We need 300 pins a year to carry the roller on the crank of a small helium cold head.

The roller is a 625 ball bearing: bore 5 mm, outside 16 mm, width 5 mm, with an inner ring Ø8.5 outside. Take its mid-plane as datum. The crank's face is 7 mm away, with a hole 5 H7, 10 mm deep, for the pin. The roller runs in the slot of a yoke that is 10 mm thick and centred on the datum. Behind the yoke there is free room.

The yoke loads the roller with 130 N, first one way and then the other, at 72 rpm. The pin must last 8,000 hours without working loose, and the roller must stay in place along it. It must also be possible to change the roller while the pin stays in the crank.

The pin is a short cantilever that sees 72 × 60 × 8,000 = 35 million load cycles. It is turned from 42CrMo4 in three steps.

The seat in the crank is 9 mm long and ground to Ø5.025 h5. In the H7 hole it is 0.008 to 0.025 mm tight, so reversing loads cannot work it loose.

A Ø7.5 collar fills the 4.5 mm between crank and bearing. It stops the pin at the right depth and supports the bearing's inner ring; being smaller than that ring's 8.5 mm, it cannot rub on the outer one.

The bearing sits on a plain length and is held by a clip in a Ø3.2 groove, so it comes off without pressing out the pin. A 625's bore, 4.992 to 5.000 mm, can be up to 0.008 mm tight on a bare Ø5.000. This length is therefore ground to Ø4.990 h6 (4.982 to 4.990 mm), which leaves 0.002 to 0.018 mm of play, so that the bearing slides off by hand.

The weakest loaded section is where the pin enters the crank: 130 N × 7 mm / 12.5 mm³ = 73 MPa, low for this steel even under reversing load.

The model, in build123d:

```python
"""Crank pin."""

from build123d import *

EDGE = 0.5
CLIP_GROOVE = 3.2
CLIP_ROOM = 0.7
CRANK_FACE = 7
CRANK_PIN = 5
PIN_SEAT = 9
ROLLER_W = 5
PIN_TIGHT = 0.025  # the crank pin's seat, ground to h5 for an H7 hole
PIN_PLAY = 0.01  # the bearing's length, ground to h6 so that a 625 slides off by hand


def boss(d, z0, z1, at=((0, 0),), plane=Plane.XY, mode=Mode.ADD):
    with BuildSketch(plane.offset(z0)) as sketch:
        with Locations(*at):
            Circle(d / 2)
    extrude(sketch.sketch, z1 - z0, mode=mode)


def turn(*points, mode=Mode.ADD):
    with BuildSketch(Plane.XZ) as sketch:
        Polygon(*points, align=None)
    revolve(sketch.sketch, Axis.Z, mode=mode)


def groove(root, z0, z1):
    turn((root / 2, z0), (root, z0), (root, z1), (root / 2, z1), mode=Mode.SUBTRACT)


def rims(part, *circles):
    """The round edges with these diameters and heights."""
    return [e for e in part.edges().filter_by(GeomType.CIRCLE)
            if any(abs(2 * e.radius - d) + abs(e.arc_center.Z - z) < 0.001 for d, z in circles)]


end = -ROLLER_W / 2 - 2.5
with BuildPart() as part:
    boss(CRANK_PIN + PIN_TIGHT, CRANK_FACE, CRANK_FACE + PIN_SEAT)
    boss(CRANK_PIN + 2.5, ROLLER_W / 2, CRANK_FACE)
    boss(CRANK_PIN - PIN_PLAY, end, ROLLER_W / 2)
    groove(CLIP_GROOVE, -ROLLER_W / 2 - CLIP_ROOM, -ROLLER_W / 2)
    chamfer(rims(part, (CRANK_PIN - PIN_PLAY, end), (CRANK_PIN + PIN_TIGHT, CRANK_FACE + PIN_SEAT)), EDGE)

result = part.part
```
